Background: a hollow-bore robot joint, whose motor turns a gear's wave generator at up to 3000 rpm and 5.2 N m. This part joins them. z = 0 is the wave generator's face on the motor's side.

- Wave generator: bore 28 mm, z = −20 to 0, driven by a 3 × 3 × 10 mm key and held by a 28 mm circlip.
- Lip seal on a 30 mm journal, z = 5 to 10.
- Two ball bearings 30 × 42 × 7, from z = 11 and z = 58.2.
- Magnet rotor: bore 42 mm, z = 21 to 51, glued.
- Brake disc and encoder ring: 28 mm bore with a flat 13 mm from the axis, z = 69 to 86.5.
- A standing 20 mm tube passes through. A seal 20 × 26 × 4 at the gear's end and a bearing 17 × 23 × 4 at the tail run on it.
- The wave generator's seat must run true to the bearings.
- 600 a year.

Thin walls, a key and a seal's lip all ask for steel. I turn 42CrMo4, then grind the wave generator's seat in one holding with the journals, so that they share an axis. The lip runs on its journal at π × 0.03 × 50 = 4.7 m/s, and would wear a groove in this steel as supplied, at about 30 HRC. So between turning and grinding I have the journal induction hardened to 55 HRC under the lip, 1 mm deep in a wall of 4.5 mm.

From nose to tail it is 113.5 mm long, with a 21 mm bore that clears the tube by 0.5 mm all round. The nose is opened to 26 mm for the tube's seal, which leaves a wall of 1 mm. The circlip's groove lies behind that recess, where the wall under it is 2.8 mm.

The key carries 5.2 / 0.014 = 370 N. Its slot is 1.8 mm deep and leaves 1.7 mm over the bore.

The journals are 30.01 mm, a light press fit. Their step holds the wave generator against the circlip. A 45 mm collar stops the rotor, which slides on from the tail. A flat on the tail turns brake disc and encoder ring, and a 23 mm recess in its end takes the tube's bearing.

CAD program (CadQuery, mm):

```python
"""Large rotor shaft. The brief's z = 0, the wave generator's face on the motor's side, lies at z = 69 here; both run toward the tail."""

import cadquery as cq

SLIP = 0.03  # a pilot's clearance, and a dowel's in the piece that comes off it
GEAR_FIT = 0.015  # clearance of a pilot that centres a strain wave set
TIGHT = 0.02  # a press fit's interference
CIRCLIP_GROOVE, CIRCLIP_WIDTH, CIRCLIP_THICK = 26.6, 1.6, 1.5  # DIN 471
FLANGE_DISC = 8
ADAPTER = 9
MOTOR_BACK = 9
MOTOR_BEARING = 7
BRAKE = 15
TUBE_BEARING = 4
WAVE_SPRING, SHIM = 0.5, 0.3  # the shim is chosen so that the gear's thrust flattens the spring after 0.1
WAVE_KEY = (3, 10)
KEY_SEAT = 1.8

# base and elbow: size 32 strain wave set, 85 x 30 motor
bearing_width = 15
web, ring = 8, 18
gear_width = 20
wave_seat = 20
rotor_bore, stack, stack_gap, winding = 42, 30, 3, 7
journal, shaft, shaft_nose, flat, shaft_bore = 30, 28, 7, 13, 21
tube_seal, tube_bearing = (26, 4), 23

# the height of each layer of the drive
bearing_z = FLANGE_DISC + 1
web_z = bearing_z + bearing_width
ring_z = web_z + web
gear_z = ring_z + ring
adapter_z = gear_z + gear_width
journal_z = adapter_z - 1
hub_z = journal_z - wave_seat
shaft_start = hub_z - shaft_nose
key_z = journal_z - wave_seat / 2
motor_z = adapter_z + ADAPTER
front_z = motor_z + 1
stack_z = front_z + MOTOR_BEARING + stack_gap
wall_z = stack_z + stack + winding + 1
rear_z = wall_z - WAVE_SPRING - SHIM
brake_z = wall_z + MOTOR_BACK
shaft_end = brake_z + BRAKE + 3.5


def steps(z, *lands):
    """(radius, z) corners of a stepped surface from z upward; a land is (diameter, z at its end)."""
    corners = []
    for d, end in lands:
        corners += [(d / 2, z), (d / 2, end)]
        z = end
    return corners


def profile(outside, inside, edge):
    """The closed half section of a round piece, with its square outer corners chamfered."""
    loop = [cq.Vector(r, z, 0) for r, z in outside + inside[::-1]]
    corners = []
    for before, here, after in zip(loop[-1:] + loop, loop, loop[1:] + loop[:1]):
        come, go = here - before, after - here
        if come.normalized().cross(go.normalized()).z > 0.99 and min(come.Length, go.Length) > 0.2:
            c = min(edge, 0.4 * come.Length, 0.4 * go.Length)
            corners += [(p.x, p.y) for p in (here - come.normalized() * c, here + go.normalized() * c)]
        else:
            corners.append((here.x, here.y))
    return corners


def rotor_shaft_profile():
    """Its nose holds the seal that runs on the cable tube, and its tail the tube's bearing. The wave generator's seat is ground in one holding with the journals."""
    seat, shoulder = journal + TIGHT / 2, journal + 3
    outside = steps(
        shaft_start,
        (shaft - GEAR_FIT, journal_z),
        (seat, front_z + MOTOR_BEARING),
        (shoulder, stack_z - 2),
        (rotor_bore + 3, stack_z),
        (rotor_bore - SLIP, stack_z + stack),
        (shoulder, rear_z),
        (seat, rear_z + MOTOR_BEARING),
        (shaft - SLIP, shaft_end),
    )
    inside = steps(
        shaft_start,
        (tube_seal[0], shaft_start + tube_seal[1]),
        (shaft_bore, shaft_end - TUBE_BEARING - 0.5),
        (tube_bearing, shaft_end),
    )
    return profile(outside, inside, 0.3)


wave_clip_z = hub_z - CIRCLIP_THICK - 0.05

# under the seal, z = 74 to 79, induction hardened to 55 HRC, 1 mm deep, before grinding
body = (
    cq.Workplane("XZ")
    .polyline(rotor_shaft_profile())
    .close()
    .revolve(360, (0, 0, 0), (0, 1, 0))
)

clip_groove = (
    cq.Workplane("XY", origin=(0, 0, wave_clip_z))
    .circle((CIRCLIP_GROOVE + 3) / 2)
    .circle(CIRCLIP_GROOVE / 2)
    .extrude(CIRCLIP_WIDTH)
)

key_seat = (
    cq.Workplane(cq.Plane(origin=(shaft / 2 - KEY_SEAT, 0, key_z), xDir=(0, 0, 1), normal=(1, 0, 0)))
    .slot2D(WAVE_KEY[1], WAVE_KEY[0])
    .extrude(WAVE_KEY[0])
)

# for the brake disc and the encoder ring
tail_flat = (
    cq.Workplane("XY", origin=(flat, 0, brake_z + 1))
    .box(5, 4 * flat, shaft_end - brake_z - 1, centered=(False, True, False))
)

result = body.cut(clip_groove).cut(key_seat).cut(tail_flat)
```
